A technician's fingers draw a transceiver out of a crowded switch by this handle, with up to 30 N, while neighbours sit 19 mm apart and a cable plug, 12.4 wide and 7.7 high on the axis z 5.55, may be in place. It takes hold of a steel latch with two arms 0.5 thick at y ±8.45, z 2.7 to 8.4, which start at x -3, step out from x 2.9 to reach y ±8.9 at x 4.1, and have 1.2 holes at x -1.3, z 4.25 and 6.85, and a bridge from x 0.4 to 2.4 at z 11.6 to 12.1 (mm; x rearward from the module's front datum, y from its middle, z up from the snout's underside). The module's snout, 14.3 wide and 10.7 high, begins at x 0.4 and its body at x 4; the whole may reach 60 forward and 15 high, and 200,000 are needed a year.

The handle should pull firmly yet bend aside for a cable, so it is TPU of Shore 60 D, moulded over the steel latch.

A collar wraps the arms and bridge and is open below, so it passes over the snout. The elastomer runs through the four holes: 30 / (8 x 1.13) = 3.3 MPa in shear, and the grip does not depend on adhesion.

Two rails, 1.75 wide, lead forward. They draw in at a waist, where the plug still has about 0.8 each side, and rise above it. At their thinnest they have about 4 mm² each, so the pull is near 4 MPa.

The finger web begins at x -36 and the handle ends at -47.6, beyond the crowd at the port. The web is 1.1 thick and lies 0.65 below the rails' top, which gives the finger an edge. At 18.7 wide, the handle passes its neighbours. The collar stops 0.15 short of the body.

CAD program (FreeCAD, mm):

```python
"""Pull tab."""

import math
import FreeCAD as App
import Part
from FreeCAD import Vector

HALF = 18.35 / 2
COLLAR = 4
NOSE_TOP = 12.8
SNOUT_TOP = 10.7
DRAFT = 0.6
AXIS = 5.55  # height of the arms' middle and of the optical port
STRIP, BEND_R = 0.5, 0.5
ARM_Y = 8.9
ARM_H = 5.7
ROOT_X, ROOT_Y, BRIDGE_X, BRIDGE_Z = -3, 8.45, (0.4, 2.4), 11.6  # inside the collar; the bridge only ties the arms
KEY_HOLES, KEY_HOLE_D = [(-1.3, AXIS - 1.3), (-1.3, AXIS + 1.3)], 1.2  # the tab's rails pull on the arms here
ARM_PATH = [(ROOT_X, ROOT_Y), (2.9, ROOT_Y), (4.1, ARM_Y)]
TAB_REAR, TAB_TIP, TAB_HALF, RAIL, TAB_R = COLLAR - 0.15, -47.6, 9.35, 1.75, 0.4  # ports lie 19 apart
TAB_PLAN = [(-13, TAB_HALF), (-18, 9.2), (-24, 8.7), (-29, 9.05), (-33.5, 9.25), (-40, 8.35), (-44, 7.3)]
TAB_TOP = [(0, NOSE_TOP), (-3.5, 12), (-7, 10.6), (-10.5, 10.2), (-15, 10.7), (-23.5, 12.4), (-30, 12.9), (-39, 11.6), (-49, 8.3)]
TAB_UNDER = [(-2.5, 0), (-7.7, 1.1), (-16, 5.7), (-22, 8.7), (-30, 10.2), (-39, 9.3), (-49, 6.2)]
BAR_X, BAR_Z, WEB_X, WEB_DROP, WEB_T = -0.3, SNOUT_TOP + 0.25, -36.2, 0.65, 1.1


def rounded(corners):
    """The edges along a list of (point, radius), with each corner rounded by its radius."""
    edges = []
    last = corners[0][0]
    for (a, _), (b, radius), (c, _) in zip(corners, corners[1:], corners[2:]):
        if radius:
            u, v = (b - a).normalize(), (c - b).normalize()
            turn = u.getAngle(v) / 2
            trim = radius * math.tan(turn)
            start, end = b - u * trim, b + v * trim
            middle = b + (v - u).normalize() * (radius / math.cos(turn) - radius)
            edges.append(Part.makeLine(last, start))
            edges.append(Part.Arc(start, middle, end).toShape())
            last = end
        else:
            edges.append(Part.makeLine(last, b))
            last = b
    edges.append(Part.makeLine(last, corners[-1][0]))
    return edges


def spline(points, end_tangent):
    """A curve through the points that sets out along -x."""
    curve = Part.BSplineCurve()
    curve.interpolate(points, InitialTangent=Vector(-1, 0, 0), FinalTangent=end_tangent)
    return curve.toShape()


def strip(path, normal, width=STRIP, radius=BEND_R + STRIP / 2):
    """A band along a middle line with one round bend: the section of the slider's strip."""
    a, b, c = path
    u, v = (b - a).normalize(), (c - b).normalize()
    m, n = normal.cross(u) * (width / 2), normal.cross(v) * (width / 2)
    miter = (m + n) * (1 / (1 + u.dot(v)))
    bend = math.copysign(width / 2, u.cross(v).dot(normal))
    corners = [
        (a + m, 0),
        (b + miter, radius - bend),
        (c + n, 0),
        (c - n, 0),
        (b - miter, radius + bend),
        (a - m, 0),
        (a + m, 0),
    ]
    return Part.Face(Part.Wire(rounded(corners)))


def make_slider():
    """The root of one arm and half the bridge, mirrored."""
    knee = BRIDGE_Z - BEND_R
    low, high = AXIS - ARM_H / 2, AXIS + ARM_H / 2
    corners = [
        (BRIDGE_X[0], knee, 0),
        (BRIDGE_X[0], high, 0.4),
        (ROOT_X, high, 0.8),
        (ROOT_X, low, 0.8),
        (COLLAR + 1, low, 0),
        (COLLAR + 1, high, 0),
        (BRIDGE_X[1], high, 0.3),
        (BRIDGE_X[1], knee, 0),
        (BRIDGE_X[0], knee, 0),
    ]
    outline = Part.Wire(rounded([(Vector(x, 0, z), r) for x, z, r in corners]))
    side = Part.Face(outline).extrude(Vector(0, HALF, 0))
    for x, z in KEY_HOLES:
        side = side.cut(Part.makeCylinder(KEY_HOLE_D / 2, HALF, Vector(x, 0, z), Vector(0, 1, 0)))
    arm = strip([Vector(x, y, 0) for x, y in ARM_PATH], Vector(0, 0, 1))
    arm = arm.extrude(Vector(0, 0, knee)).common(side)
    middle = BRIDGE_Z + STRIP / 2
    bridge = strip(
        [Vector(BRIDGE_X[0], y, z) for y, z in [(0, middle), (ROOT_Y, middle), (ROOT_Y, knee - 1)]],
        Vector(1, 0, 0),
    ).extrude(Vector(BRIDGE_X[1] - BRIDGE_X[0], 0, 0))
    half = arm.fuse(bridge)
    return half.fuse(half.mirror(Vector(0, 0, 0), Vector(0, 1, 0))).removeSplitter()


def tab_plan(inset, rear, rear_r):
    """The tab's outline from above, drawn in by inset, as a body whose draft thins the rails downward."""
    tip, slope = TAB_TIP + inset, 0.3
    tip_r = 2.2 - 0.7 * inset
    outlines = []
    for z in (-1, NOSE_TOP + 1):
        lean = (NOSE_TOP - z) * math.tan(math.radians(DRAFT)) * (-1 if inset else 1)
        side = [Vector(x, y - inset - lean, z) for x, y in TAB_PLAN]
        corner_y = side[-1].y + slope * (tip - side[-1].x)
        half = rounded([(Vector(rear, 0, z), 0), (Vector(rear, side[0].y, z), rear_r), (side[0], 0)])
        half.append(spline(side, Vector(-1, -slope, 0)))
        half += rounded([(side[-1], 0), (Vector(tip, corner_y, z), tip_r), (Vector(tip, 0, z), 0)])
        other = [e.mirror(Vector(0, 0, 0), Vector(0, 1, 0)) for e in reversed(half)]
        outlines.append(Part.Wire(half + other))
    return Part.makeLoft(outlines, True, True).removeSplitter()


def finger_web():
    """A band under the tab's top that closes the tip between the rails."""
    upper = [Vector(x, -TAB_HALF, z - WEB_DROP) for x, z in TAB_TOP]
    lower = [p - Vector(0, 0, WEB_T) for p in upper]
    inner = TAB_HALF - RAIL + 0.2
    section = Part.Wire([
        spline(upper, Vector(-1, 0, -0.4)),
        Part.makeLine(upper[-1], lower[-1]),
        spline(lower, Vector(-1, 0, -0.4)),
        Part.makeLine(lower[0], upper[0]),
    ])
    web = Part.Face(section).extrude(Vector(0, 2 * TAB_HALF, 0))
    window = Part.makeBox(COLLAR - WEB_X, 2 * inner, NOSE_TOP + 1, Vector(WEB_X, -inner, 0))
    upright = [e for e in window.Edges if abs(e.tangentAt(e.FirstParameter).z) > 0.9]
    window = window.makeFillet(2.6, upright)
    front = Part.makeBox(
        COLLAR - WEB_X - 2.6, 2 * TAB_HALF, NOSE_TOP + 1, Vector(WEB_X + 2.6, -TAB_HALF, 0)
    )
    return web.common(tab_plan(RAIL / 2, 0, 1)).cut(window).cut(front)


def tab_body():
    """Collar, rails and finger web, without the room for the slider."""
    y = -(TAB_HALF + 1)
    top = [Vector(x, y, z) for x, z in TAB_TOP]
    under = [Vector(x, y, z) for x, z in TAB_UNDER]
    rear = [
        under[0],
        Vector(TAB_REAR - 0.08, y, 0),
        Vector(TAB_REAR, y, AXIS),
        Vector(TAB_REAR - 0.08, y, NOSE_TOP),
        top[0],
    ]
    section = Part.Wire(
        [
            spline(top, Vector(-1, 0, -0.4)),
            Part.makeLine(top[-1], under[-1]),
            spline(under, Vector(-1, 0, -0.38)),
        ]
        + [Part.makeLine(a, b) for a, b in zip(rear, rear[1:])]
    )
    body = Part.Face(section).extrude(Vector(0, 2 * (TAB_HALF + 1), 0))
    body = body.common(tab_plan(0, COLLAR + 2, 1)).cut(tab_plan(RAIL, BAR_X, 1.5)).removeSplitter()
    flat_edges = []
    for f in body.Faces:
        u0, u1, v0, v1 = f.ParameterRange
        if abs(f.normalAt((u0 + u1) / 2, (v0 + v1) / 2).z) > 0.5:
            flat_edges += f.Edges
    rim = [e for e in flat_edges if sum(e.isSame(o) for o in flat_edges) == 1 and e.CenterOfMass.x < TAB_REAR - 0.2]
    body = body.makeFillet(TAB_R, rim)
    # Room for the snout under the collar's bar
    lean = math.tan(math.radians(DRAFT))
    half = [(TAB_HALF - RAIL + (NOSE_TOP - z) * lean, z) for z in (-1, BAR_Z)]
    corners = half + [(-y, z) for y, z in reversed(half)]
    snout = Part.makePolygon([Vector(BAR_X - 2, y, z) for y, z in corners + corners[:1]])
    snout = Part.Face(snout).extrude(Vector(COLLAR + 3, 0, 0))
    return body.cut(snout).fuse(finger_web()).removeSplitter()


result = tab_body().cut(make_slider()).removeSplitter()
Part.show(result)
```
